- The upright member between crane hook and tilt joint of a glass lifter; 200 a year, outdoors.
- Datum: hub axis; y up, depth from the glass. The bar's axis is at depth 198.25.
- Two hook plates lie on its sides, 63.5 mm apart, on M12 bolts: at y 533 and 452 on the axis, or at (depth 215.25, y 470) and (181.25, 515).
- Two cheeks are welded to its sides, up to y 210.
- A 12 mm latch pin crosses it at y 106. An 8 mm pin, 36 mm above that, swings 14° forward with the latch and must be stopped there.
- Below, a quadrant of 86 mm radius turns round (106, 28).
- Worst bending: 1.2 kN m just above the cheeks, with 7 kN of pull; twice that in proof.

Plates on both sides, 63.5 mm apart, ask for a square tube of that size, which also leaves room inside for latch parts. I saw it from S355 with a 4.76 mm wall. Its section modulus is about 19,300 mm³, so 1.2 kN m gives 62 MPa, and the pull adds 6. The proof load doubles that to about 137, well under 355.

A square foot would put its rear corner 78 mm from the quadrant's centre, inside the 86 mm radius. Mitred by 20°, the corner rises to 94 mm and clears it.

All cross holes are drilled in one jig: 12.5 mm for the two pairs of hook bolts, 12.2 for the latch pin. The 8 mm pin moves in an 18 mm hole, set 3.9 mm forward of the axis, and meets its edge after 14°. Two 8.5 mm holes at y 413 and 384 are spare. The top is cut square at y 562.

The model, in CadQuery:

```python
"""Lift bar. y is height above the hub axis; z is measured from the bar's own axis, at depth 198.25, and points away from the glass."""

import math
import cadquery as cq

SIDES = (1, -1)
TUBE = 63.5
TANK_R = 7
BAR_FRONT, BAR_LOW, BAR_TOP, BAR_WALL, BAR_MITRE = 230, 77, 562, 4.76, 20
BAR_MID = BAR_FRONT - TUBE / 2
BAR_BOLTS, BAR_BOLT_HOLE, BAR_SPARE_HOLES = (533, 452), 12.5, (413, 384)
CRANK_ASIDE = 17
CRANK_Y = (470, 515)
CRANK_BOLTS = [(BAR_MID + s * CRANK_ASIDE, y) for s, y in zip(SIDES, CRANK_Y)]
LATCH_Y = 106
LATCH_PIN = 12
LATCH_OPEN = 14
LIMIT_PIN = 8
LIMIT_RADIUS = 36
LIMIT_HOLE = 18
LIMIT_ASIDE, OPEN_SIN, OPEN_COS = (LIMIT_HOLE - LIMIT_PIN) / 2, math.sin(math.radians(LATCH_OPEN)), math.cos(math.radians(LATCH_OPEN))
LIMIT_PLACE = (BAR_MID + LIMIT_RADIUS * OPEN_SIN - LIMIT_ASIDE * OPEN_COS, LATCH_Y + LIMIT_RADIUS * OPEN_COS + LIMIT_ASIDE * OPEN_SIN)
# diameter, and (y, z) of each hole
BAR_HOLES = [
    (LATCH_PIN + 0.2, [(LATCH_Y, 0)]),
    (BAR_BOLT_HOLE, [(y, 0) for y in BAR_BOLTS] + [(y, x - BAR_MID) for x, y in CRANK_BOLTS]),
    (8.5, [(y, 0) for y in BAR_SPARE_HOLES]),
    (LIMIT_HOLE, [(LIMIT_PLACE[1], LIMIT_PLACE[0] - BAR_MID)]),
]


def rounded_bar(width, radius):
    return cq.Workplane("XZ").rect(width, width).extrude(-BAR_TOP).edges("|Y").fillet(radius)


bar = rounded_bar(TUBE, TANK_R).cut(rounded_bar(TUBE - 2 * BAR_WALL, TANK_R - BAR_WALL))

# clears the quadrant
slope = math.tan(math.radians(BAR_MITRE))
mitre = (
    cq.Workplane("YZ")
    .polyline([
        (-TUBE, -TUBE),
        (BAR_LOW + 1.5 * TUBE * slope, -TUBE),
        (BAR_LOW - 0.5 * TUBE * slope, TUBE),
        (-TUBE, TUBE),
    ])
    .close()
    .extrude(TUBE, both=True)
)
bar = bar.cut(mitre)

for d, places in BAR_HOLES:
    bar = bar.cut(cq.Workplane("YZ").pushPoints(places).circle(d / 2).extrude(TUBE, both=True))

result = bar
```
